Each finger of a small gripper is a pair of identical plates, 5 mm thick together, and the same plate must serve left and right. Take the crank pivot as datum, with x toward the tip and y outward: the guide pivot is at (21.5, −9.4) mm and the jaw's M2 screw at (49.5, −11.5) mm. Both pivots are pressed brass sleeves of 4.03 mm. The jaw is a fork with a 5.3 mm slot, whose flat bottom lies 3.5 mm inward of the screw; the jaw must not turn on its single screw. When the gripper is shut, the centre line is at y = −21.5 mm, and the fingers must not meet there. A side knock of 15 N can hit the jaw. 80 plates a year.

The plate is flat and unhanded, so turning it over makes the other finger. It is laser-cut from 2.5 mm 5052-H32; the pivot holes are reamed to 4.0 mm for the pressed sleeves, and the jaw's hole is drilled 2.4 mm.

The tip has a straight edge, 10 mm long, 3.5 mm inward of the screw. It sits on the bottom of the jaw's slot and stops the jaw from turning, so one screw is enough.

Between guide pivot and jaw the finger is a bar 5.5 mm deep. The knock bends it most at its rear end, 22 mm from the jaw's screw: 15 × 22 = 330 N mm on 5 × 5.5² / 6 = 25 mm³ is 13 MPa, so the bar could be slimmer still for strength.

The inner edge reaches y = −15 mm at most, which leaves 13 mm between the shut fingers.

CAD program (CadQuery, mm):

```python
"""Finger plate. The origin is the crank pivot and +y is outward; two are laminated for each finger."""

import cadquery as cq

M2_CLEAR = 2.4
PLATE_T = 2.5
MODULE = 1.25
CRANK_TEETH = 23
CRANK_AT, GUIDE_AT = (99, MODULE * CRANK_TEETH / 2), (120.5, 5)
PIVOT_HOLE = 4
FINGER_GUIDE = (GUIDE_AT[0] - CRANK_AT[0], GUIDE_AT[1] - CRANK_AT[1])  # from the finger's crank pivot
FINGER_TIP = (49.5, -11.5)
JAW_BACK = 3.5


(gx, gy), (tx, ty) = FINGER_GUIDE, FINGER_TIP
heel = [(-4.8, 6.6), (-4.8, -3), (gx + 1, gy - 5.5), (gx + 6, ty + 1)]
tip = [(tx - 6, ty + 1), (tx - 3.5, ty - JAW_BACK), (tx + 6.5, ty - JAW_BACK), (tx + 6.5, ty + 1.5), (tx + 1.5, ty + 6.5)]

result = (
    cq.Workplane("XY")
    .polyline([*heel, *tip, (gx + 2, ty + 6.5)])
    .close()
    .extrude(PLATE_T)
    .edges("|Z")
    .edges("<X")
    .fillet(4)
    .edges("|Z")
    .edges(cq.selectors.NearestToPointSelector((gx + 1, gy - 5.5, PLATE_T / 2)))
    .fillet(3)
    .faces(">Z")
    .workplane(origin=(0, 0, 0))
    .pushPoints([(0, 0), FINGER_GUIDE])
    .hole(PIVOT_HOLE)
    .pushPoints([FINGER_TIP])
    .hole(M2_CLEAR)
)
```
